Three vanes slide in the rotor of an oil-sealed vacuum pump and sweep the gas round its chamber. Please design the vane; we need 9,000 a year.

The iron chamber has a 100 mm bore and is 114 mm long between flat end walls. The corner at its rear wall is ground and not quite sharp. The rotor is 84 mm in diameter, stands 8 mm off the bore's centre and turns at 1,420 rpm. Its slots are 6 mm wide and 41 mm deep, and their middle plane passes 21 mm from the rotor's axis.

Each turn the vane makes an 18 mm stroke, and at least half of it must stay in the slot. Only rotation and gas pressure push it out; there is no spring. The pressure across it reaches 0.16 MPa. It runs in mineral oil at about 75 °C and starts cold at 12 °C.

With no spring, the vane's own mass presses it on the bore. Milled from G10 laminate it weighs 47 g, and the rotation throws it outward with 0.047 × 149² × 0.034 = 35 N at full stroke. Pushed home, its centre of mass is only 15.5 mm out along the slot: that gives 16 N, and reversing the vane's stroke takes about 8 N of it, so some 8 N is left to press it on the bore. Steel would weigh and press about four times as much.

It is 40 mm deep, which nearly fills the slot when pushed home and leaves over 20 mm held at full stroke. The thickness of 5.92 mm gives 0.08 mm play in the slot, and the length of 113.8 mm gives 0.2 mm between the end walls.

Because the slots are offset, the vane meets the bore 16° to 38° from square. The tip is a full half-round, so the contact line can wander over it. To clear the chamber's corner, chamfers of 0.4 mm follow the half-round from flank to flank. Straight ones of 0.8 mm across the crest would be too small: at 38° the contact line lies 2.96 × (1 − cos 38°) = 0.63 mm below the crest, where only 0.17 mm of chamfer would be left, and a ground corner of 0.3 mm radius would lift the vane off the bore. Growing them to 1 mm would not do: a straight chamfer runs out on the round, then about 10° past the contact line, where the tip is only 0.05 mm off the bore. Those that follow the round keep their full width at every contact line, and the corner reaches only 0.3 mm up the bore and along the wall, even with the vane against it. Their cutter may run out up to 2 mm down the flanks.

The space under the heel changes by 18 × 6 × 114 mm = 12 cm³ a stroke. Three grooves, 8 × 1.2 mm, vent it along the leading face, where the higher pressure also helps push the vane out. Bending at a groove is 3 × 0.16 × 19.4² / 4.72² = 8 MPa.

The model, in FreeCAD:

```python
"""Vane. Its heel is at x = 0, and its rounded tip runs on the bore."""

import FreeCAD as App
import Part
from FreeCAD import Vector

FACE_Y = 103
FLOOR_Y = 217
SLOT_W = 6
VANE_T, VANE_H, VANE_L = SLOT_W - 0.08, 40, FLOOR_Y - FACE_Y - 0.2
VANE_CORNER = 0.4
VENTS, VENT_W, VENT_DEEP = [VANE_L * k / 4 for k in (1, 2, 3)], 8, 1.2

r = VANE_T / 2
heel_low, heel_high = Vector(0, -r, 0), Vector(0, r, 0)
tip_low, tip_high = Vector(VANE_H - r, -r, 0), Vector(VANE_H - r, r, 0)
profile = Part.Wire([
    Part.LineSegment(heel_low, tip_low).toShape(),
    Part.Arc(tip_low, Vector(VANE_H, 0, 0), tip_high).toShape(),
    Part.LineSegment(tip_high, heel_high).toShape(),
    Part.LineSegment(heel_high, heel_low).toShape(),
])
vane = Part.Face(profile).extrude(Vector(0, 0, VANE_L))

# 45 degree corners at both ends of the tip, cut with wedges that overshoot the vane and turn round the tip from flank to flank
for z, inward in ((0, 1), (VANE_L, -1)):
    a = Vector(VANE_H - r, 2 * VANE_CORNER - r, z - inward * VANE_CORNER)
    b = Vector(VANE_H - r, -VANE_CORNER - r, z + inward * 2 * VANE_CORNER)
    c = Vector(VANE_H - r, -VANE_CORNER - r, z - inward * VANE_CORNER)
    wedge = Part.Face(Part.makePolygon([a, b, c, a])).revolve(Vector(VANE_H - r, 0, 0), Vector(0, 0, 1), 180)
    vane = vane.cut(wedge)

for z in VENTS:  # on the leading face: the pressure ahead of the vane gets under its heel
    vane = vane.cut(Part.makeBox(VANE_H, VENT_DEEP, VENT_W, Vector(0, -VANE_T / 2, z - VENT_W / 2)))

result = vane
Part.show(result)
```
